One upright side closes the sealed hull of a tracked robot and carries a track frame. 120 are needed a year. Coordinates are x forward from mid-wheelbase and z from the ground.

- Hull outline: rear x = -285, underside z = 40, front x = 335, top z = 160, with a 22 × 22 bevel at the lower front.
- Drive housing at (288.75, 85): its 50 mm spigot passes through into a gearbox, which centres it; four M6 screws on a 70 mm circle, at 45 degrees.
- Cover bushes, 12 mm across, at (-172, 181), (149, 181) and (358, 191). The inside of the cover's front is at x = 373.5.
- Six M8 frame bosses are welded outside. A kerb drop puts about 1900 N upward on an axle 99 mm behind the boss at (-190, 88), centred 70 mm out from the wall's outer face; a separate 50 × 96 × 4 mm doubler surrounds that boss.
- Low mass; outdoor, wet use.

The wall must seal the hull and resist bending at the frame bosses without much mass. I use 2.5 mm S355: thickness squared times yield is 2219, against 2115 for 3 mm S235. The kerb load's 99 mm lever gives 188 N m in the wall's own plane, which the bosses share as forces along the wall. What bends the wall is the 70 mm lever outward: 1900 N × 0.070 m = 133 N m in all. The rear boss is nearest to that load, so the doubler thickens the wall there and spreads the bending toward floor and top.

One flat laser-cut blank includes the cover ears, so they need no welds of their own. The two upright ears are 30 mm wide, leaving 8.9 mm beside each 12.2 mm bush hole. The front ear must reach past the hull, so its root spreads 35 mm along the top and 25 mm down the front; it ends at x = 370, inside the cover.

The drive opening is 50.4 mm. This leaves play round the spigot, so the gearbox and not the thin wall does the centring. Frame bosses get no holes, which keeps the wall closed behind their threads.

CAD program (build123d, mm):

```python
"""Tub side."""

from build123d import *

PITCH, LINKS, TEETH = 21, 78, 23
BELT_T = 6
CLEAT_H = 5
WHEEL_D = 148
WHEEL_X = (LINKS - TEETH) * PITCH / 4
AXLE_Z = WHEEL_D / 2 + BELT_T + CLEAT_H
CLEARANCE = 40
TUB_TOP = 160
TUB_REAR = -285
TUB_FRONT, BOW = 335, 22
FLOOR_T = 2
WALL_T = 2.5
EAR_W, EAR_TOP = 30, 194
EAR_BUSH_D = 12
HORN_R, HORN_ROOT = 12, (35, 25)  # the front ear leans forward; its root runs back along the top and down the front
COVER_SCREW_X, COVER_SCREW_Z = (-172, 149), 181
FLAP_SCREW = (358, 191)
EARS = [*[(x, COVER_SCREW_Z) for x in COVER_SCREW_X], FLAP_SCREW]
CLEAR = {3: 3.4, 5: 5.5, 6: 6.6, 8: 9}  # clearance holes
PILOT_D = 50
BOLT_CIRCLE = 70
WELD_PLAY = 0.2


def outline(corners):
    """A sketch through corners (u, v) or (u, v, radius)."""
    with BuildSketch() as sketch:
        Polygon(*[c[:2] for c in corners], align=None)
        for u, v, *radius in corners:
            if radius:
                fillet(sketch.vertices().sort_by_distance((u, v, 0))[0], radius[0])
    return sketch.sketch


def bolt_circle():
    return PolarLocations(BOLT_CIRCLE / 2, 4, 45)


def tub_section():
    return [(TUB_REAR, CLEARANCE), (TUB_FRONT - BOW, CLEARANCE), (TUB_FRONT, CLEARANCE + BOW)]


ears = []
for x in COVER_SCREW_X[::-1]:
    ears += [(x + EAR_W / 2, TUB_TOP, 2), (x + EAR_W / 2, EAR_TOP, 8), (x - EAR_W / 2, EAR_TOP, 8), (x - EAR_W / 2, TUB_TOP, 2)]
(x, z), r, (back, down) = FLAP_SCREW, HORN_R, HORN_ROOT
horn = [(TUB_FRONT, TUB_TOP - down, 8), (x + r, z - r, 8), (x + r, z + r, 8), (x - r, z + r, 8), (TUB_FRONT - back, TUB_TOP, 8)]
with BuildPart() as side:
    with BuildSketch(Plane.XZ):
        add(outline([*[(*c, 2 * FLOOR_T) for c in tub_section()], *horn, *ears, (TUB_REAR, TUB_TOP)]))
        with Locations(*EARS):
            Circle((EAR_BUSH_D + WELD_PLAY) / 2, mode=Mode.SUBTRACT)
        with Locations((WHEEL_X, AXLE_Z)):
            Circle((PILOT_D + 0.4) / 2, mode=Mode.SUBTRACT)
            with bolt_circle():
                Circle(CLEAR[6] / 2, mode=Mode.SUBTRACT)
    extrude(amount=WALL_T / 2, both=True)

result = side.part
```
